Four legs hold a 25 kg spraying aircraft off the ground.

Each leans outward by 18° and stands between two clamping sockets, both bored 18.1 mm. The sockets' seats face each other 366.36 mm apart along the axis. The upper socket grips the top 24 mm. The skid's axis lies 9 mm beyond the lower seat, and there the ground pushes up with 61 N.

Along the way, rings for the tank and a battery plug slide on from an end and clamp at any height.

The legs meet spray and wet grass, and their weight is flown. The yearly need is 1,200.

The rings must slide along and grip anywhere, so the leg is plain round tube from end to end: 18 mm outside with a 1 mm wall, drawn 6061-T6, sawn and anodised. Sawn to 366.3 mm, it has 0.06 mm to spare between the seats. A saw holds only about ±0.2 mm, so a long leg sets the lower socket up to 0.14 mm further down. That does no harm, as this socket is slid on after the leg is in, and is clamped where it lands.

The worst bending is at the upper socket's mouth. The lever is (366.3 - 24 + 9) x sin 18° = 108.6 mm, so the moment is 61 N x 108.6 mm = 6.6 N m. The tube's section modulus is 215 mm³, which gives 31 MPa against a yield of about 240 MPa. That margin is left for rough landings. A leg weighs about 53 g.

The part in CadQuery (millimetres):

```python
"""Leg."""

import math
import cadquery as cq

ARM_Z = 402
PLATE_T = 2  # the body's two plates
ROOT_H = 32
LOWER_Z = ARM_Z - ROOT_H / 2 - PLATE_T
SPLAY = 18
LEG_D = 18
GEAR_WALL = 1
FOAM_D = 35
SKID_Z = FOAM_D / 2
LEG_SPAN = (LOWER_Z - SKID_Z) / math.cos(math.radians(SPLAY))  # along the leg, from the skid's axis to the lower plate
TEE_SEAT = 9
LEG_SOCKET_SEAT = 10
LEG_L = round(LEG_SPAN - TEE_SEAT - LEG_SOCKET_SEAT - 0.05, 1)
outside = LEG_D
inside = LEG_D - 2 * GEAR_WALL
length = LEG_L

result = cq.Workplane("XY").circle(outside / 2).circle(inside / 2).extrude(length)
```
